- Joins a pipette's piston to its return spring, and takes the push rod's thrust.
- Datum: axis, z = 0 at the push rod's foot, at rest at the largest volume.
- Push rod: 3 across, flat end, only rests on this piece.
- Piston: knurled shank 4.0 across and 7 long, its end at z −1.5. It must not pull out.
- Return spring: 9.0 outside, 7.8 inside, its upper end at z −2.5, pressing up with 4 to 6 N. The piston's seal adds about 1 N of drag.
- Guide tube round all this: bore radius 4.65 at z 1.5, widening evenly to 5.03 at z −38.5. A lid at z 1.5 with a 5 mm hole must keep the piece in when the rod is taken away.
- Moves 15.2 down and 0.6 up, dry, hundreds of times a day.
- 121 °C steam.
- 40,000 a year.

The piece is a stepped plug. Its 9.1 mm head slides in the guide with about 0.1 mm radial clearance at rest, and more further down where the bore widens. It centres the piston's upper end and is too large for the lid's hole, so nothing falls out when the unit is taken apart.

The spring pushes under the head, which is 2.5 mm thick. A 7.4 mm spigot below, slightly tapered, enters the spring and keeps it central.

A blind hole, 3.95 across and 6 deep, takes the knurled shank with 0.05 mm of press. It leaves 1.5 mm of solid material under the push rod. At about 7 N on the rod's end that is under 2 MPa.

PEEK slides dry in the guide and keeps its press fit through steam better than cheaper plastics. The holder is injection moulded and parted at its top face. The gate lies on a small flat on the head's rim, so its stub can't rub on the bore.

The model, in OpenSCAD:

```openscad
// Piston holder. Here z = 0 is its lower end, 7.5 below the push rod's foot.

$fn = 96;

GATE_SINK = 0.5;
HOLDER_R = 4.55;
HOLDER_H = 7.5;
HOLDER_HEAD = 2.5;
HOLDER_GRIP = 6;
SHANK_D = 4;

eps = 0.01;

// A flat on a rim, so that the gate's vestige doesn't rub.
module gate_flat(r, z, h) {
    translate([r - GATE_SINK, -r, z - eps])
        cube([1, 2 * r, h + 2 * eps]);
}

head = HOLDER_H - HOLDER_HEAD;

difference() {
    rotate_extrude()
        polygon([
            [0, 0], [3.63, 0], [3.7, head],
            [HOLDER_R, head], [HOLDER_R, HOLDER_H], [0, HOLDER_H]
        ]);
    translate([0, 0, -eps])
        cylinder(r = SHANK_D / 2 - 0.025, h = HOLDER_GRIP + eps);
    gate_flat(HOLDER_R, 0, HOLDER_H);
}
```
